A hand lever clamps a microtome blade by drawing down a lug under the clamping plate. The shaft between lever and lug is wanted. Distances run inwards from the holder's right end face; angles are seen from the right, anticlockwise from straight back.

- Bore: 8 mm, open from the face to 59.6 mm.
- Lug: 10 mm wide, centred at 65 mm, with a window 8.6 mm wide. Pull at -50°, at least 0.2 mm, bearing 3.6 mm from the axis when tight.
- Lever: 10 mm wide along the shaft, held by an M3 screw, centred 6 mm outside the face, its seat 2 mm off the axis and facing 148°. Locked it points to 58°; it opens by 30° anticlockwise.
- A 4 mm upright pin, 5.3 mm behind the axis at 5.5 mm depth, must keep the shaft in and stop it when open.
- A hand pulls with 50 N, 37 mm out. The lock must hold by itself.
- Meltwater and paraffin. 600 a year.

The shaft has to go in from the end, so the cam must pass the 8 mm bore. A 6.9 mm cam set 0.5 mm off centre reaches 3.95 mm, just inside the 7.97 mm journal.

Locked, the cam stands 65° short of dead centre. It then holds from a friction of 0.5 sin 65° / (3.45 + 3.99) = 0.06, which greased steel still has. Opening by 30° lets the lug go by 0.25 mm.

With a friction of 0.1 the hand's 1.85 N m gives a pull of about 1.5 kN. The cam stands free beyond the bore, so that bends its root with about 240 MPa. Turned 420 stainless, hardened and ground, takes this and the wear, and doesn't rust.

A notch 4.4 mm wide fits the pin. Its flat floor lets the shaft swing 70°: 30 to open, and 40 in reserve for wear. The 12 mm hub has a flat for the lever.

The model, in CadQuery:

```python
"""Plate eccentric. z = 0 on the holder's right end face and points out of it, so depths are negative; y points along the locked lever, which is at 58 degrees."""

import math
import cadquery as cq


def sin(degrees):
    return math.sin(math.radians(degrees))


def cos(degrees):
    return math.cos(math.radians(degrees))


def polar(radius, angle):
    return radius * cos(angle), radius * sin(angle)


JOURNAL_D, FIT, CAM_D, THROW, CAM_POSE = 8, 0.03, 6.9, 0.5, 65      # locked 65 degrees short of dead centre; holds from a friction of 0.06
HUB_D = 12
HUB_FLAT = 2
LEVER_W = 10
KEEPER_D = 4
KEEPER_OFF = 5.3
NOTCH_W = 4.4
CARRIER_X = 65
PLATE_LEAN = 50
PLATE_KEEPER_X = 59.5

lock = dict(lever=58, pull=-PLATE_LEAN, opens=30, worn=-40, hub=(HUB_D, 11), journal=59.6, cam=10,
            keeper=0, notch=CARRIER_X - PLATE_KEEPER_X)


def cam_centre():
    return polar(THROW, 90 + lock["pull"] + math.copysign(CAM_POSE, lock["opens"]) - lock["lever"])


def keeper_notch():
    """The way that the notch's floor faces, and its distance from the axis: its two edges meet the keeper at the ends of the lever's swing."""
    r, worn = (JOURNAL_D - FIT) / 2, lock["worn"]
    contact = math.degrees(math.acos((KEEPER_OFF - KEEPER_D / 2) / r))
    return 90 + lock["keeper"] - (lock["opens"] + worn) / 2 - lock["lever"], r * cos(contact + abs(lock["opens"] - worn) / 2)


hub, top, r, end = lock["hub"][0] / 2, lock["hub"][1], (JOURNAL_D - FIT) / 2, -lock["journal"]
facing, floor = keeper_notch()

shaft = (
    cq.Workplane("XZ")
    .polyline([(0, end), (r, end), (r, 0.2), (hub, 0.2), (hub, top - 0.5), (hub - 0.5, top), (0, top)])
    .close()
    .revolve(360, (0, 0, 0), (0, 1, 0))
)
cam = cq.Workplane("XY", origin=(*cam_centre(), end)).circle(CAM_D / 2).extrude(-lock["cam"])
notch = (
    cq.Workplane("XY")
    .box(JOURNAL_D - floor, 2 * JOURNAL_D, NOTCH_W, centered=(False, True, True))
    .translate((floor, 0, -lock["notch"]))
    .rotate((0, 0, 0), (0, 0, 1), facing)
)
flat = (
    cq.Workplane("XY")
    .box(hub - HUB_FLAT, 2 * hub, LEVER_W, centered=(False, True, False))
    .translate((-hub, 0, top - LEVER_W))
)
lever_hole = cq.Workplane("YZ", origin=(-hub, 0, top - LEVER_W / 2)).circle(3 / 2).extrude(2 * hub)

result = shaft.union(cam).cut(notch).cut(flat).cut(lever_hole)
```
